- Job: a level floor on which a belt-drawn trolley slides while no train holds it up. It lies in the straight leg of an express lane for sushi plates.
- Datum: the strip's own centre line, on the floor of an aluminium channel.
- Length: the free floor is 1,663 mm, between a stop bracket and a corner plate whose top is 3 mm above the floor. The trolley must cross onto that plate without a step.
- The trolley's steel skid covers 18 mm to one side of the centre line and 6 mm to the other. While a train holds the trolley up, the skid passes 1.25 mm above the level of the corner plate.
- On the wider side, a sensor stands 9 mm from the centre line.
- Below: 3 mm channel floor, drilled 4.5 mm wherever the strip has a screw, then 18 mm plywood, which can take 4 mm wood screws.
- Load: about 2.5 N, sliding at up to 1 m/s, only now and then.
- Dry, indoors. 200 a year.

A light steel skid on a dry floor wants a slippery plastic, so this is HDPE flat bar, sawn to length, then drilled and slotted in a jig. No tool is needed for so plain a section.

The thickness is 3 mm, which brings the top level with the corner plate. The width is 16 mm: its edge at 8 mm clears the sensor by 1 mm, and the skid still bears on 8 + 6 = 14 mm. At 1,658 mm long it leaves 5 mm at the stop bracket.

Five countersunk holes, about 400 mm apart, take the wood screws. The first is 27 mm from the end at the stop bracket, the last 30 mm from the end at the corner plate. The 8.4 mm sinks let an 8 mm head lie 0.2 mm below the surface, out of the skid's way.

HDPE grows more than aluminium: about 2 mm over this length for 10 K. Five round holes would hold it fast at five points, and it could bow between them. Each 400 mm span would then have 0.5 mm too much length and could rise by 2/π × √(0.5 × 400) = 9 mm, where the skid passes at 1.25 mm.

So the four holes farthest from the corner plate are slots along the strip, 4.5 mm wide and 10.5 mm long, with their sinks drawn out to match. They let it slide 3 mm either way. Their screws are driven only until the heads touch. The fifth hole is round and holds the strip at the corner plate, so all the growth goes toward the stop bracket. A gap of 2 mm there would be used up; of the 5 mm, 3 mm is left. The slotted strip still needs a test in a warm room.

CAD program (OpenSCAD, mm):

```openscad
// Wear strip.

$fn = 96;
eps = 0.01;

LANE_H = 40;
CORNER_X = 275;
RUN_IN = 15;  // the corner's cover ends this far into each leg
NEAR_END = CORNER_X - RUN_IN;
CHANNEL_FLOOR = 3;
FLOOR_Z = CHANNEL_FLOOR - LANE_H;
TRAY_T = 6;
TRACK_Z = TRAY_T - LANE_H;  // wear strips and corner tray make one level floor under the trolley
TRUCK_BASE = 250;  // between a car's two truck pivots
DRAWBAR = 69;
LINK = 32;
TOW_S = -(LINK / 2 + DRAWBAR + TRUCK_BASE);  // the towed nose truck, stopped at the seat
TRAVEL = -1030;  // along the centre line, from the seat; there the train's nose is just short of its buffer
STRIP_W = 16;
STRIP_T = TRACK_Z - FLOOR_Z;  // the trolley rests on it while the train is off
KEEL_L = 36;
BUFFER = 20;
STOP_S = TOW_S + TRAVEL - (KEEL_L / 2 + BUFFER);
STRIP_L = NEAR_END - STOP_S - 2;
STRIP_SCREWS = [for (k = [0:4]) 30 + k * (STRIP_L - 60) / 4];  // from the strip's start
WOOD_HOLE = 4.5;
WOOD_SINK = 8.4;
WOOD_SLOT = 10.5;  // lets the strip slide 3 mm either way under its screws
END_CUT = 3;  // taken off at the stop bracket, as room to grow; the screws stay over the channel's holes


// The last screw holds it at the corner plate; the others stand in slots, so that it grows toward the stop bracket.
module wear_strip(length, screws) {
    fixed = len(screws) - 1;
    difference() {
        translate([END_CUT, -STRIP_W / 2, 0])
            cube([length - END_CUT, STRIP_W, STRIP_T]);
        for (i = [0:fixed])
            translate([screws[i], 0, 0])
                countersunk_slot(i == fixed ? WOOD_HOLE : WOOD_SLOT);
    }
}


// A slot of this overall length along x; as long as it is wide, it is a round hole.
module countersunk_slot(overall) {
    slide = (overall - WOOD_HOLE) / 2;
    sink = (WOOD_SINK - WOOD_HOLE) / 2;

    hull()
        for (x = [-slide, slide])
            translate([x, 0, -eps])
                cylinder(d = WOOD_HOLE, h = STRIP_T + 2 * eps);
    hull()
        for (x = [-slide, slide])
            translate([x, 0, STRIP_T - sink])
                cylinder(r1 = WOOD_HOLE / 2, r2 = WOOD_SINK / 2 + eps, h = sink + eps);
}


wear_strip(STRIP_L, STRIP_SCREWS);
```
